Rubber tracks stretch, so each idler is pushed out by an M12 eye bolt. This piece anchors that bolt on the outer face of the steel track beam. The machine has four, which makes 1,200 a year.
- The bolt runs along the beam, its axis 11.8 mm out from the beam's face.
- A thin M12 nut, 18 mm across flats, bears on each side of the anchor.
- The idler's clamping bolts normally hold the load. If they slip, the track pushes the eye bolt toward the middle of the beam with up to 2,900 N.
- The idler's bolt heads stand 30 mm out from the beam; stay inside that.
- Mud and water reach it all the time.

If the clamp slips, the push bends the lug at its root: 2,900 N × 11.8 mm = 34 N m. With a root 28 mm wide and 6.35 mm thick, that is about 180 MPa. S235 yields at 235, which is enough for a load that should be rare.

The hole is 13 mm, so the bolt can settle to the idler's line. Its distance from the beam leaves 1.4 mm beside the nut's corners, and the lug reaches 24.5 mm out, so both nuts bear on full metal. The two outer corners are rounded to 10 mm, as they lie at the machine's side.

A straight inner edge stands on the beam for a weld on both faces. On a square edge, a 3 mm fillet would reach 1.6 mm under the nuts' corners and keep them from seating. So the edge has a 2.5 mm bevel at 45° on both faces, ground on after cutting; the welds fill the bevels and are dressed flush where the nuts turn. The 1.35 mm left unwelded between them lies in the middle of the root, and takes only 1% off its strength in bending. Being flat and small, the lugs are laser cut.

The part in CadQuery (millimetres):

```python
"""Tension lug."""

import cadquery as cq

T_PLATE = 4.76
T_LINK = 6.35
CLEAR = {3: 3.4, 5: 5.5, 6: 6.6, 8: 9, 10: 11, 12: 13}  # clearance holes
EYE_W = 14
LUG_W = 28
EYE_OUT = T_PLATE + EYE_W / 2  # the eye bolt's axis from the beam
WELD_BEVEL = 2.5  # the welds fill it, flush with the faces that the nuts turn on

lug = (
    cq.Workplane("XY")
    .box(2 * EYE_OUT + 1, LUG_W, T_LINK, centered=(False, True, True))
    .edges("|Z and >X")
    .fillet(10)
    .faces(">Z")
    .workplane(origin=(EYE_OUT, 0, 0))
    .hole(CLEAR[12])
    .edges("|Y and <X")
    .chamfer(WELD_BEVEL)  # both faces, along the beam
)

result = lug
```
